- Carries the moving end of a cable drag chain up from a travelling bridge.
- Datum: the post's upright axis, at the height of the arm that holds it.
- Arm: 50 mm square steel tube, level, coming from +x and ending at x = 25.
- On top: a 6 mm steel plate, 60 mm wide, with its underside at height 550. It reaches toward +x.
- The chain hangs under that plate from x = 65 to x = 165.
- Load: allow 100 N along the travel, at the chain's middle, for a chain that drags.
- Mist; the bridge is a painted weldment.
- 12 a year.

The dragging chain bends the post with 100 N x 0.55 m = 55 Nm at the arm and twists it with 100 N x 0.115 m = 11.5 Nm. A closed section takes both, where a flat bar or an angle would twist.

I use the arm's own size, 50 x 50 x 3 tube in S235, so the two meet at equal width and the weld runs all round, filling the post's rounded corners at the sides. Stress is about 7 MPa and the top moves some 0.13 mm, so stiffness is ample. The tube's side stays 40 mm from the chain.

It is sawn square at both ends, 575 mm long. The lower end is flush with the arm's underside, 25 mm below its axis, and the upper end carries the plate. It has no holes.

The part in FreeCAD (millimetres):

```python
"""Tow post."""

import FreeCAD as App
import Part
from FreeCAD import Vector

SMALL_TUBE = (50, 50, 3, 6)
CHAIN_R = 125
TRAY_Z = 2050
TOW_Z = 1750
TOW_TOP = TRAY_Z + 2 * CHAIN_R


def rounded_bar(w, h, r, ends):
    """A bar along Z, centred on the axis, with its long edges rounded."""
    bar = Part.makeBox(w, h, max(ends) - min(ends), Vector(-w / 2, -h / 2, min(ends)))
    return bar.makeFillet(r, [e for e in bar.Edges if e.BoundBox.ZLength > 1])


def hollow(w, h, wall, r, ends):
    outer = rounded_bar(w, h, r, ends)
    inner = rounded_bar(w - 2 * wall, h - 2 * wall, r - wall, ends)
    return outer.cut(inner)


ends = (-SMALL_TUBE[1] / 2, TOW_TOP - TOW_Z)

result = hollow(*SMALL_TUBE, ends)
Part.show(result)
```
